Four contact sets stand side by side in a relay, each switching 3 A at 230 V AC. This part keeps an arc from reaching the next set. Sizes are in mm: x across, y forward, z up from the blade tips.
- Posts: 2.6 x 0.5, at x ±2.2 and ±6.6, y 5.65 and 9.75, up to z 17. Rivets reach forward to y 10.35.
- Base: ribs at x 0 and ±4.4 with tops at z 12.1. Each has a mortise 0.8 x 2.2 at y 7.7, down to z 9.8.
- Cover: inner walls at x ±9.5 and y 12.5. Two ribs at x ±1.7 to ±2.7 reach back to y 11.45, undersides at z 17.2.
- It goes in from the front, past leaves 2.6 wide that move between the posts. Other moving parts hang above z 19.6.
- About 80 °C by estimate; V-0.
- 1,000,000 a year, at low cost.

Three fins and a front wall make one injection moulding, so a single piece parts all four contact sets. It carries no load and stays near 80 °C, which PA6 V0 bears. PA6 also fills thin walls easily.

Posts of neighbouring sets are 4.4 - 2.6 = 1.8 mm apart. A 0.7 mm fin leaves 0.55 mm to each side. The fins run back to y 5.15, which is 0.25 mm past the rear faces of the rear posts, and rise to the posts' tops at z 17. The front wall stands 1.1 mm clear of the rivets.

A tenon under each fin, 0.7 x 2.0 mm, has 0.05 mm a side in its mortise and 0.1 mm at each end. The tenons are 2.1 mm long. Lifted by 2.3 mm, the barrier slides in over the base's ribs, and its top at z 19.3 still passes under the parts that hang above z 19.6. Once the cover is on, its ribs leave only 0.2 mm of lift, so the tenons can't come out.

CAD program (OpenSCAD, mm):

```openscad
// Arc barrier.

$fn = 96;
eps = 0.01;

BLADE_T = 0.5;
PITCH = 4.4;
GAPS = [-PITCH, 0, PITCH];
NC_Y = 9.75;
NO_Y = NC_Y - 4.1;
POST_TOP = 17.0;
DRAFT = 0.5;
PLAY = 0.1;
GROOVE_Y = (NC_Y + NO_Y) / 2;
GROOVE_Z = 9.8;
RIB_Z = 12.1;
COVER_W = 21.5;
COVER_L = 27.5;
BARRIER_X = 9.2;
BARRIER_Y = 11.8;
BARRIER_Z = 12.6;
BARRIER_T = 0.7;
BARRIER_REAR = NO_Y - BLADE_T;
TENON_L = 2.0;

// The side view of fins and front wall, drafted above z = 0.
module side_profile() {
    h = POST_TOP - BARRIER_Z + eps;
    foot = RIB_Z - BARRIER_Z - eps;
    inset = h * tan(DRAFT);
    front = BARRIER_Y + BARRIER_T / 2;
    polygon([
        [BARRIER_REAR, foot], [BARRIER_Y, foot], [BARRIER_Y, 0],
        [front, 0], [front - inset, h],
        [BARRIER_REAR + inset, h], [BARRIER_REAR, 0]
    ]);
}

// The space beside a fin, from x0 to x1; it widens upwards by the draft.
module bay(x0, x1) {
    h = POST_TOP - BARRIER_Z + 2 * eps;
    hull()
        for (x = [x0, x1], y = [0, BARRIER_Y - BARRIER_T / 2])
            translate([x, y, 0])
                cylinder(h = h, r1 = 0, r2 = h * tan(DRAFT));
    // below the front wall only the fins remain
    translate([x0, 0, 0])
        mirror([0, 0, 1])
            cube([x1 - x0, BARRIER_Y + eps, BARRIER_Z - RIB_Z + 2 * eps]);
}

module fins_and_wall() {
    stops = [-COVER_W, each GAPS, COVER_W];
    difference() {
        rotate([90, 0, 90])
            linear_extrude(COVER_W, center = true)
                side_profile();
        for (i = [0 : len(stops) - 2])
            bay(stops[i] + BARRIER_T / 2, stops[i + 1] - BARRIER_T / 2);
    }
}

// The front view, with rounded upper corners.
module front_outline() {
    slant = 0.7;
    r = 0.3;
    corner = 90 + atan(slant / (POST_TOP - BARRIER_Z));
    hull() {
        polygon([
            [-BARRIER_X, RIB_Z], [BARRIER_X, RIB_Z],
            [BARRIER_X, BARRIER_Z], [-BARRIER_X, BARRIER_Z]
        ]);
        for (s = [-1, 1])
            translate([s * (BARRIER_X - slant - r / tan(corner / 2)), POST_TOP - r])
                circle(r);
    }
}

union() {
    intersection() {
        // the fins stand on the ribs between the poles
        translate([0, 0, BARRIER_Z])
            fins_and_wall();
        // the front wall's ends slant
        translate([0, COVER_L, 0])
            rotate([90, 0, 0])
                linear_extrude(COVER_L)
                    front_outline();
    }
    // tenons
    tenon_z = GROOVE_Z + 2 * PLAY;
    for (x = GAPS)
        translate([x - BARRIER_T / 2, GROOVE_Y - TENON_L / 2, tenon_z])
            cube([BARRIER_T, TENON_L, RIB_Z - tenon_z + eps]);
}
```
